At each end of a steel channel under a cage roof, something must join the channel to a 30 mm polyethylene side wall. The datum is the midpoint between two M8 screws, at the level of the roof's underside. The screws come from outside through a sling guide and the wall, 62 mm before and behind the datum and 20 mm below the roof, and reach 8.4 mm past the wall's inner face. The channel butts against the part from 4 to 74 mm behind the datum and is 50 mm deep. The joint carries up to 380 N when the vehicle is hauled in by its tether. Nobody should have to reach into the cage with a tool to fasten it. It sits in sea water, and 24 are needed a year.

The screws can only be turned from outside, so this piece has to be their nut. It is a 6 mm plate of 316, laser-cut and then tapped M8 in two places. Six millimetres give almost five turns of thread, and the screw's end comes through by 2.4 mm. The channel's middle lies 39 mm behind the datum, so the rear screw takes most of an upward pull: 380 × 101 / 124, or about 310 N, for which the thread is ample.

The plate is 148 × 54 mm. Its length takes in both screws with 12 mm from each axis to the end, and its rear edge is flush with the channel. Being 4 mm deeper than the channel, it leaves a ledge for the weld under the legs. The plate spreads the pull over the polyethylene, which would creep under a small nut. The corners are rounded to 3 mm.

316 welds to the channel, and the two are pickled together.

The model, in build123d:

```python
"""Rail end. The rear sling guide's screws go into it.

x runs to the cage's rear and y up; the datum between the screws, at the roof's underside, is at (1120, 620).
"""

from build123d import *

SIDES = (-1, 1)
DECK_T = 15
ROOF_Z = 635
UNDER_ROOF = ROOF_Z - DECK_T
GUIDE_Z = 600
GUIDE_YS = (190, 1120)
GUIDE_SCREW = 62
RAIL_END = (148, 54, 6)
GUIDE_HOLES, RAIL_HOLES = ([(y + s * GUIDE_SCREW, GUIDE_Z) for s in SIDES] for y in GUIDE_YS)


def rail_end_outline():
    with BuildSketch() as outline:
        with Locations((GUIDE_YS[1], UNDER_ROOF - RAIL_END[1] / 2)):
            RectangleRounded(*RAIL_END[:2], 3)
    return outline.sketch


with BuildPart() as end:
    extrude(rail_end_outline(), RAIL_END[2])
    with Locations(*RAIL_HOLES):
        Hole(8 / 2)

result = end.part
```
